Link a servo's output gear to the potentiometer that reads its angle, over 95 degrees each way. The gear is aluminium and has a blind slot 5.4 x 4.5 mm with 1.1 mm corner radii; the potentiometer's brass shaft ends in a blade 1.5 mm thick and 2.5 mm wide, set across the slot's length. Between the end of the shaft's round part and the slot's roof there is 1.9 mm of height. The two axes may lie up to 0.15 mm apart in any direction, and the potentiometer must feel almost no side load. Any play in the turning direction shows up as an error at the steering, so there should be none. The torque is only that of the potentiometer's wiper. 30,000 a year, -20 to +60 °C.

Two crossed slides solve this: an Oldham coupler moves along the gear's slot in one direction and along the blade in the other, so an offset turns into sliding, and only friction is left as side load.

It is 5.1 mm long in the 5.4 mm slot, and its own slot is 2.8 mm long for the 2.5 mm blade. Both give 0.15 mm each way. Across the flats it is 4.52 mm in 4.5, and 1.49 mm round the 1.5 mm blade. These pinches of 0.02 and 0.01 mm remove the play at room temperature. The one in the gear's slot is the larger because it must last into the cold: at -20 °C, 40 K colder, the acetal has shrunk 4.5 x 40 x (110 - 23) x 10^-6 = 0.016 mm more than the aluminium. A pinch of 0.01 mm would leave 0.006 mm of play, or 0.1 degrees each way over the 2.9 mm of straight flat; 0.02 mm keeps 0.004 mm of pinch in the cold. It also about doubles the friction in the gear's slot at room temperature, so the side load on the potentiometer must be measured on the first parts, and the play at -20 °C after a spell at +60 °C.

The pinch round the blade is weakest in the heat: at +60 °C the acetal slot has opened 1.5 x 40 x (110 - 19) x 10^-6 = 0.0055 mm more than the brass has grown, which leaves 0.0045 mm. The gear's slot then also squeezes the coupler hardest, by 0.02 + 0.016 = 0.036 mm, which spreads the slot round the blade and may use that up, so the play at +60 °C must be measured on the first parts too.

Acetal slides well dry and springs enough to bear the pinch. It is moulded in a two-plate mould, parted at the underside, with a blade of the core forming the slot. The tool will need correcting to hold such fits. At 1.5 mm high it keeps 0.4 mm free in height. Chamfers of 0.2 mm lead it into the gear and the blade into it.

CAD program (build123d, mm):

```python
"""Coupler. Its outer flats run along x and its slot along y."""

from build123d import *

LEAD_IN = 0.1
COUPLER_L, COUPLER_W, COUPLER_H, COUPLER_R = 5.4, 4.5, 1.5, 1.1
COUPLER_TIGHT = 0.02  # in the gear's slot: acetal shrinks 0.016 more than the aluminium by -20 C
BLADE_TIGHT = 0.01
COUPLER_TRAVEL = 0.15
POT_SHAFT_D = 2.5
POT_BLADE_T = 1.5

with BuildPart() as coupler:
    with BuildSketch():
        RectangleRounded(COUPLER_L - 2 * COUPLER_TRAVEL, COUPLER_W + COUPLER_TIGHT, COUPLER_R)
    extrude(amount=COUPLER_H)
    chamfer(coupler.edges().group_by(Axis.Z)[-1], 2 * LEAD_IN)
    with BuildSketch():
        RectangleRounded(POT_BLADE_T - BLADE_TIGHT, POT_SHAFT_D + 2 * COUPLER_TRAVEL, 3 * LEAD_IN)
    extrude(amount=COUPLER_H, mode=Mode.SUBTRACT)
    chamfer(coupler.faces().sort_by(Axis.Z)[0].inner_wires()[0].edges(), 2 * LEAD_IN)

result = coupler.part
```
